- Guides a 6 mm steel key shaft through the door of a wafer-pod opener. The shaft turns 90° and back, and moves 0.25 mm along its axis as it does so.
- All depths count from the door's front face. The door is 7 mm thick here, with a 16.1 mm hole.
- A support plate behind it runs from 7 to 12.5 mm deep, with a 16.0 mm hole on the same axis.
- A lever on the shaft starts at 13 mm and must not rub.
- Side load from the lever: up to 311 N if the mechanism jams, far less in normal use.
- Nothing may stand out of the door's face.
- Clean-room air on the front, so no oil and as little wear dust as possible.
- Make 800 a year.

Oil is ruled out, so the bush is acetal, which runs dry on steel. It is turned and reamed in one chucking, which keeps bore and outside concentric.

It is 12.5 mm long. That fills door and support plate exactly, stays flush in front and leaves 0.5 mm to the lever, twice the shaft's axial movement. The full length also spreads the load: 311 / (6 × 12.5) = 4.1 MPa on average, though more at the end next to the lever.

The outside is 16.05 mm. It presses into the support plate by 0.05 mm and slips through the door's 16.1 mm hole, so only one of the two plates grips it. Outer edges have 0.4 mm chamfers to start the press fit. The 6.1 mm bore is 0.1 mm wider than the shaft before pressing. The press fit passes about nine tenths of its 0.05 mm on to the bore, so some 0.055 mm of running play is left inside the support plate, still enough for the shaft to turn and slide freely.

The part in CadQuery (millimetres):

```python
"""Key bush."""

import cadquery as cq

DOOR_SKIN = 7
KEY_SHAFT = 6
BUSH_D = 16
SUPPORT_T = 5.5

result = (
    cq.Workplane("XY")
    .circle((BUSH_D + 0.05) / 2)
    .extrude(DOOR_SKIN + SUPPORT_T)
    .edges("%CIRCLE")
    .chamfer(0.4)
    .cut(cq.Workplane("XY").circle((KEY_SHAFT + 0.1) / 2).extrude(DOOR_SKIN + SUPPORT_T))
)
```
